This is the floor of a driverless pallet stacker's body; 200 are needed a year. Measure x from the truck's middle, y toward the forks from the mast's back, and z from the floor. A 5 mm skirt surrounds it, with inside faces at y −303 and x ±433 and 26° facets between them, which meet the front face at x ±170.4; its inside corners have radii of 79 mm in front and 59 mm at the sides. M6 screws enter at z 28, at x ±110 in front and at y −110 and −30 on each side. Behind, it meets a 110 mm high cross bar, with its underside at z 17, whose front edge runs through (78, −3), (118, −30), (268, −30), (286, −20), (301, −20), (321, 0) and (372, 0), mirrored. Two wheel sets at (±210, −160) turn within 198 mm circles, sway 4 mm either way in x, and must drop out downward. Two uprights, two rocker lugs and a 60 mm lift cylinder stand on top; the cylinder, at (0, −62), has a 24 mm locating foot and presses with 22 kN. Nothing may hang below z 15.

The plate has to join skirt, mast, rocker and cylinder, and still let two wheel sets through. I laser-cut it from 20 mm S355, with its underside at z 17. That thickness leaves metal round the six M6 threads in its edge, which hold the skirt.

The wheel openings are 208 mm in x but 201 in y, because the sets sway only sideways. A 24.5 mm hole locates the cylinder's foot. The 60 mm base around it spreads 22 kN over about 2,360 mm², or 9 MPa.

The outer edge follows the skirt's flats, but its corners are 6 mm rounder than the skirt's inside, so that only the flats bear. The back edge follows the cross bar exactly. It has an 8 mm bevel underneath, so this seam can be welded from below as well as from above.

The model, in CadQuery:

```python
"""Base plate."""

from math import radians, tan
import cadquery as cq

PITCH = {3: 0.5, 4: 0.7, 5: 0.8, 6: 1.0, 8: 1.25, 10: 1.5, 12: 1.75}
SIDES = (1, -1)
HALF, DEPTH, FRONT_HALF, FACET = 440, 310, 172, 26
FRONT_R, SIDE_R, EASE = 80, 60, 6  # each layer's corners are rounder by EASE, so that only the flats bear
CORNER_Y = -DEPTH + (HALF - FRONT_HALF) * tan(radians(FACET))
SHELL_T = 2
SKIRT_T = 5
MAST_HALF = 362
MAST_WIDE = 41
MAST_IN = MAST_HALF - MAST_WIDE
BASE_Z = (17, 37)
BAR_Y = (-30, 24)
BAR_NECK = (78, 118, -3)
BAR_STEP = (268, 286, -20)
BASE_BEVEL = 8
BODY_SET = (210, -160)
BODY_SET_HOLE = (208, 201)
RAM_Y = -62
FOOT_D = 24

INSET = SHELL_T + SKIRT_T
BASE_HALF, BASE_FRONT = HALF - INSET, INSET - DEPTH
BASE_CORNER_Y = CORNER_Y + INSET * tan(radians(45 - FACET / 2))
THICK = BASE_Z[1] - BASE_Z[0]

# places on the base plate's edge, each with the way out of it
SKIRT_SCREWS = [((s * 110, BASE_FRONT, 28), (0, -1, 0)) for s in SIDES] + [
    ((s * BASE_HALF, y, 28), (s, 0, 0)) for s in SIDES for y in (-110, -30)
]


def bar_front():
    """The cross bar's front edge, from the middle to the near upright, where it ends in a groove for the weld."""
    (neck, wide, neck_y), (x0, x1, y) = BAR_NECK, BAR_STEP
    return [(neck, neck_y), (wide, BAR_Y[0]), (x0, BAR_Y[0]), (x1, y), (MAST_IN + y, y), (MAST_IN, 0)]


def tap_blind(size, depth):
    """The thread, and the tap drill's hole two pitches deeper."""
    pitch = PITCH[size]
    core, end = round(size - pitch + 0.001, 1) / 2, depth + 2 * pitch
    tip = -end - core / tan(radians(59))
    return (
        cq.Workplane("XZ")
        .polyline([(0, 0), (size / 2, 0), (size / 2, -depth), (core, -depth), (core, -end), (0.01, tip), (0, tip)])
        .close()
        .revolve(360, (0, 0), (0, 1))
        .val()
    )


near = [
    (FRONT_HALF - INSET * tan(radians(FACET / 2)), BASE_FRONT),
    (BASE_HALF, BASE_CORNER_Y),
    (BASE_HALF, 0),
    *bar_front()[::-1],
]
far = [(-x, y) for x, y in near[::-1]]

base = (
    cq.Workplane("XY", origin=(0, 0, BASE_Z[0]))
    .polyline(near + far)
    .close()
    .extrude(THICK)
)
base = base.edges("|Z").edges("<Y").fillet(FRONT_R + 2 * EASE - INSET)
base = (
    base.edges("|Z")
    .edges(cq.selectors.BoxSelector((-HALF, BASE_CORNER_Y - 1, 0), (HALF, BASE_CORNER_Y + 1, 50)))
    .fillet(SIDE_R + 2 * EASE - INSET)
)

# an axle with its wheels drops out through each
base = base.cut(
    cq.Workplane("XY", origin=(0, 0, BASE_Z[0]))
    .pushPoints([(s * BODY_SET[0], BODY_SET[1]) for s in SIDES])
    .slot2D(*BODY_SET_HOLE)
    .extrude(THICK)
)
base = base.cut(
    cq.Workplane("XY", origin=(0, RAM_Y, BASE_Z[0])).circle(FOOT_D / 2 + 0.25).extrude(THICK)
)

# the back edge is bevelled below and welded to the cross bar from both sides
base = (
    base.faces("<Z")
    .edges(cq.selectors.BoxSelector((-HALF, BAR_Y[0] - 1, BASE_Z[0] - 1), (HALF, 1, BASE_Z[0] + 1)))
    .chamfer(BASE_BEVEL)
)

tap = tap_blind(6, 14)
for at, out in SKIRT_SCREWS:
    base = base.cut(cq.Workplane(obj=tap.moved(cq.Plane(origin=at, xDir=(0, 0, 1), normal=out).location)))

result = base
```
